- End wall of a small contest robot. It stands on the deck and ties deck, sides and upper works together. One a year.
- Datum: middle of the wall's foot, x across, z up. The side panels' outer faces are at x ±124.
- M3 screws to the deck's brackets: x ±56 and ±76, z 7.5. To the side brackets: x ±113.5, z 52 and 235.
- M3 screws to two gearbox posts: x ±87.5, z 219 and 241. To a hopper bracket: x −10.5, z 237.
- M6 tow eye at x 0, z 12, pulled outward with 35 N. A bracket behind it takes the pull, with M3 screws at x ±27, z 17.
- Snap-in switch centred at x −50, z 53: cut-out 28.5 × 22, panel at most 3 thick.
- Two pairs of thin motor leads enter near x −62, z 203 and x 75, z 78.
- A hopper plate passes over at z 250. Indoor use; the driver must see in; weight counts.

The driver has to look through this wall, and only one is needed, so I laser-cut it from clear acrylic. The switch allows 3 mm at most, and I use all of it. At that thickness its snaps want a slightly longer opening, so the cut-out is 28.7 × 22.

The plate is 248 wide, to cover the ends of the side panels, and 250 high, to end just under the hopper plate. All M3 holes are 3.4, which gives hand assembly some play. The eye's hole is 6.6 and leaves 8.7 of sheet below it; that is enough because the bracket behind takes the pull.

Sixty hexagons, 15 across flats, fill the upper part in seven staggered rows at 25 pitch. They take out 60 × 195 × 3 mm³, or 42 g. The webs between neighbours in a row stay 10 wide, and the screws for posts and hopper fall on webs or above the top row. Both motor leads pass through hexagons, so they need no holes of their own.

CAD program (FreeCAD, mm):

```python
"""Far wall, drawn flat: x across, y up from the ground. The wall's foot is at y = 35, so the brief's z is y - 35."""

import math
import FreeCAD as App
import Part
from FreeCAD import Vector

LEFT, RIGHT, NEAR, FAR = -1, 1, -1, 1
SIDES = {LEFT: "left", RIGHT: "right"}
SHEET, THIN = 3, 2  # frame; hopper, scoops and flanges
M3_CLEAR = 3.4
ANGLE_GAUGE = 7.5
SHORT_ANGLE = 30
LONG_SPREAD = 10
BODY_W, BODY_L, WALL_H = 248, 300, 250
DECK = 35  # top of the floor plate above the ground
WALL_TOP, INNER_X, INNER_Y = DECK + WALL_H, BODY_W / 2 - SHEET, BODY_L / 2 - SHEET
HEX_FLATS, HEX_PITCH, HEX_ROWS, HEX_COLUMNS, HEX_TOP = 15, 25, 7, 9, 263
FLOOR_ANGLE_X = 66
TOP_CORNER_Z, LOW_CORNER_Z = WALL_TOP - SHORT_ANGLE / 2, {NEAR: 82, FAR: 87}
EYE_Z, EYE_HOLE = 47, 6.6  # tow eye for the tug of war; it ends short of the far tyres
TOW_GAUGE = 17
TOW_WALL_SCREWS = (-27, 27)
SWITCH_AT, SWITCH_PLAY = (-50, 88), 0.2  # main switch, whose cut-out is longer in a thick panel
POST_SCREWS = [(87.5, 254), (87.5, 276)]
OUTLET, OUTLET_Y, OUTLET_Z = 50, -60, 221  # passes a 42.7 golf ball
END_SLOPE = {NEAR: 49, FAR: 20}
STAY_GAUGE = 13
STAY_WALL_X = -10.5
CHUTE_BACK = OUTLET_Y + OUTLET / 2
ROCKER_SWITCH_CUT_L = 28.5  # cut-out length
ROCKER_SWITCH_CUT_W = 22  # cut-out width


def cos(degrees):
    return math.cos(math.radians(degrees))


def sin(degrees):
    return math.sin(math.radians(degrees))


def tan(degrees):
    return math.tan(math.radians(degrees))


def holes(points, d=M3_CLEAR):
    """Cutters that reach past both faces of the sheet."""
    return [Part.makeCylinder(d / 2, 2 * SHEET, Vector(x, y, -SHEET)) for x, y in points]


def hexagon(x, y):
    """A hexagonal cutter with a corner up and flats left and right."""
    radius = HEX_FLATS / 2 / cos(30)
    corners = [Vector(x + radius * cos(a), y + radius * sin(a), -SHEET) for a in range(30, 390, 60)]
    return Part.Face(Part.makePolygon(corners + corners[:1])).extrude(Vector(0, 0, 2 * SHEET))


def span(across, up, thick=SHEET):
    """A block between two values each way, centred on the sheet's middle plane."""
    return Part.makeBox(across[1] - across[0], up[1] - up[0], thick, Vector(across[0], up[0], -thick / 2))


def around(middle, size):
    return middle - size / 2, middle + size / 2


def pair(middle, spread):
    return middle - spread, middle + spread


STAY_HEEL = Vector(0, INNER_Y, OUTLET_Z + (INNER_Y - CHUTE_BACK) * tan(END_SLOPE[FAR]) - THIN / cos(END_SLOPE[FAR]))
end = FAR

wall = span(around(0, BODY_W), (DECK, WALL_TOP))
cutters = []
for row in range(HEX_ROWS):
    columns = HEX_COLUMNS - row % 2
    for column in range(columns):
        cutters.append(hexagon((column - (columns - 1) / 2) * HEX_PITCH, HEX_TOP - row * HEX_PITCH))
for side in SIDES:
    cutters += holes([(side * (INNER_X - ANGLE_GAUGE), z) for z in (LOW_CORNER_Z[end], TOP_CORNER_Z)])
    cutters += holes([(side * x, DECK + ANGLE_GAUGE) for x in pair(FLOOR_ANGLE_X, LONG_SPREAD)])
if end == FAR:
    cutters += holes([(side * x, z) for side in SIDES for x, z in POST_SCREWS])
    cutters += holes([(STAY_WALL_X, STAY_HEEL.z - STAY_GAUGE)])
    cutters += holes([(0, EYE_Z)], EYE_HOLE)
    cutters += holes([(x, DECK + TOW_GAUGE) for x in TOW_WALL_SCREWS])
    # 28.7 x 22: the switch's 28.5 x 22, made longer for a 3 mm panel
    cutters.append(span(around(SWITCH_AT[0], ROCKER_SWITCH_CUT_L + SWITCH_PLAY), around(SWITCH_AT[1], ROCKER_SWITCH_CUT_W), 2 * SHEET))

result = wall.cut(cutters)
Part.show(result)
```
